- Last wheel of a toy's gearbox, fitted by hand to the output shaft, which it turns.
- Shaft: steel hexagon, 1.5 mm across flats, pointed at its free end. It ends at a round shoulder of 1.8 mm diameter, the datum z = 0.
- Driving pinion: nine teeth, module 0.4, 20°, profile shift +0.4, from z = 0.2 to 3.0, on an axis 11.6 mm away. Wanted ratio about 5.4:1.
- The pinion stands on a 6.4 mm collar that ends at z = 0.2 and must not rub hard.
- An idling gear ends at z = −0.1 and uses this wheel as its thrust face.
- The next hub on the shaft butts at z = 3.4.
- Load: 10 N mm at 89 rpm, both ways, dry. Bearing play lets the axes part slightly.
- Yearly quantity: 200,000.

Nine teeth and 11.6 mm between axes at module 0.4 lead to 49 teeth, a ratio of 5.44. The profile shift is −0.4, to balance the pinion's. I make the teeth long, 1.2 modules above the shifted pitch line, so that they stay in mesh when bearing play lets the axes part. Tip clearance is still 0.14 mm.

The toothed disc is 1.6 mm thick and starts at z = 0.4, which leaves 0.2 mm to the pinion's collar. The tooth force is 10/9.8 = 1 N, only a few MPa in acetal.

A 4.4 mm hub fills the length from shoulder to next hub, and its end serves as the idler's thrust face. The hexagonal bore is 1.51 mm across flats, 0.01 mm wider than the shaft, so that the wheel can be fitted by hand. At a friction of 0.2, a press fit of 1.46 mm would take about 0.2 × 46 MPa × 18 mm² = 166 N to push on. Fingers beside the shaft give some 50 N with ease, so it would miss the fit by hand about threefold. Moulded bores vary by some ±0.02 mm, so the tightest is 1.49 mm: a quarter of that press fit's interference takes a quarter of the force, about 41 N, which has to be tested. The widest is 0.03 mm loose, which does no harm, since the hexagon drives the wheel and the shoulder and the next hub hold it. The bore has no lead-in, because the shoulder stands only 0.15 mm proud of the flats and a chamfer would ride over it. A pin gate on the disc's free face at z = 2.0, beside the hub, keeps the teeth and both working ends of the hub clean.

The model, in CadQuery:

```python
"""White gear. It is pushed on by hand up to the shoulder of the shaft's round part, so that its bore has no lead-in on that side."""

from math import acos, cos, degrees, pi, radians, sin, tan
import cadquery as cq

STEEL_PLAY = 0.01  # of the steel shaft in this acetal gear, across flats, so that fingers can push on even the tightest moulding
FINE_MODULE = 0.4
WHITE_TEETH = 49
FINE_SHIFT = 0.4
FINE_FACE = 1.6
STEEL_FLATS = 1.5
WHITE_L = 3.4
WHITE_BACK = 0.4


def polar(r, angle):
    return r * cos(radians(angle)), r * sin(radians(angle))


def gear(module, teeth, face, shift=0.0, addendum=1.0, dedendum=1.25, thinned=0.12):
    """Involute teeth of 20 degrees, thinned by so many modules for backlash; one tooth points along x."""
    involute = lambda angle: tan(angle) - angle
    pressure, pitch = radians(20), module * teeth / 2
    base, tip, root = pitch * cos(pressure), pitch + module * (addendum + shift), pitch - module * (dedendum - shift)
    thick = module * (pi / 2 + 2 * shift * tan(pressure) - thinned)
    half = lambda r: degrees(thick / 2 / pitch + involute(pressure) - involute(acos(min(base / r, 1))))
    start = max(base, root)
    middle = (start + tip) / 2
    step = 360 / teeth
    outline = cq.Workplane("XY").moveTo(*polar(root, -half(start)))
    for k in range(teeth):
        a = 360 * k / teeth
        if root < start:
            outline = outline.lineTo(*polar(start, a - half(start)))
        outline = (
            outline.threePointArc(polar(middle, a - half(middle)), polar(tip, a - half(tip)))
            .threePointArc(polar(tip, a), polar(tip, a + half(tip)))
            .threePointArc(polar(middle, a + half(middle)), polar(start, a + half(start)))
        )
        if root < start:
            outline = outline.lineTo(*polar(root, a + half(start)))
        outline = outline.threePointArc(polar(root, a + step / 2), polar(root, a + step - half(start)))
    return outline.close().extrude(face)


def fine_wheel(teeth, face):
    """Its teeth are long, so that they stay in mesh when the bores' play lets the gears part; they give most of the backlash."""
    return gear(FINE_MODULE, teeth, face, -FINE_SHIFT, 1.2, 1.25, 0.22)


hub = cq.Workplane("XY").circle(2.2).extrude(WHITE_L)
bore = cq.Workplane("XY").polygon(6, (STEEL_FLATS + STEEL_PLAY) / cos(pi / 6)).extrude(WHITE_L)

result = fine_wheel(WHITE_TEETH, FINE_FACE).translate((0, 0, WHITE_BACK)).union(hub).cut(bore)
```
